Please stiffen the corner where a lift arm meets a crossbeam. Both are 80 mm square steel tubes with 5 mm walls, in one horizontal plane, and the arm runs back from the beam at 90°. Datum is the corner between the arm's outer flank and the beam's rear face, at mid-height. A column is clamped to the beam 420 mm outboard of the corner, and its clamp begins at 355 mm. When the machine stalls against concrete, that column pulls fore and aft with 3.15 kN. The pull comes from the plow's edge, 495 mm below the datum. The corner must not work loose under thousands of such pulls. There is one such corner on each side of the machine, 300 a year in all, outdoors and splashed with concrete.

The pull bends the corner in the horizontal plane with 3.15 × 0.42 = 1.3 kN m. A flat plate in that plane, at mid-height, works directly against it. The pull also twists the beam, with 3.15 × 0.495 = 1.6 kN m. The plate does little against that: the beam's tube takes it with 28 MPa of shear, and the weld all round the arm's end must carry what passes into the arm.

I cut it by laser from 7.94 mm S235 and weld it to both tubes. It reaches 200 mm along the beam, the more heavily bent member, and 150 mm along the arm. It ends well short of the column's clamp.

From its cut inner corner to its sloping edge the plate is 122 mm wide. If it took the whole moment at half that distance, it would carry 21.7 kN on 969 mm², or 22 MPa. That low stress is deliberate, because the weld ends see every pull. Both tips are cut to 15 mm noses, since a sharp point would melt away in welding and leave a notch. The small plate is tumbled before it is welded in.

A square inner corner would foul the weld between arm and beam: a fillet with 6 mm legs would hold the plate 3 mm off both tubes. So that corner is cut off, 10 mm along each edge, and clears the fillet by 2.8 mm. The plate's own welds run on across this gap and close it.

The model, in build123d:

```python
"""Beam gusset. x = 0 is the beam's rear face, with the arm towards -x; y = 0 is the arm's outer flank, and y runs outboard.
z = 0 is one face of the plate, 3.97 from the datum at mid-height."""

from build123d import *

T8 = 7.94


def shape(*corners, mode=Mode.ADD):
    """In a sketch: a polygon whose corners are (x, y) or (x, y, radius)."""
    points = [Vector(c[0], c[1]) for c in corners]
    if sum(a.cross(b).Z for a, b in zip(points, points[1:] + points[:1])) < 0:
        points.reverse()
    face = Face(Wire.make_polygon(points))
    for x, y, radius in (c for c in corners if len(c) > 2 and c[2]):
        face = face.fillet_2d(radius, [face.vertices().sort_by_distance((x, y, 0))[0]])
    add(face, mode=mode)


with BuildPart() as gusset:
    with BuildSketch():
        shape((-10, 0), (0, 10), (0, 200), (-15, 200), (-150, 15), (-150, 0))  # the cut corner clears the weld between arm and beam
    extrude(amount=T8)

result = gusset.part
```
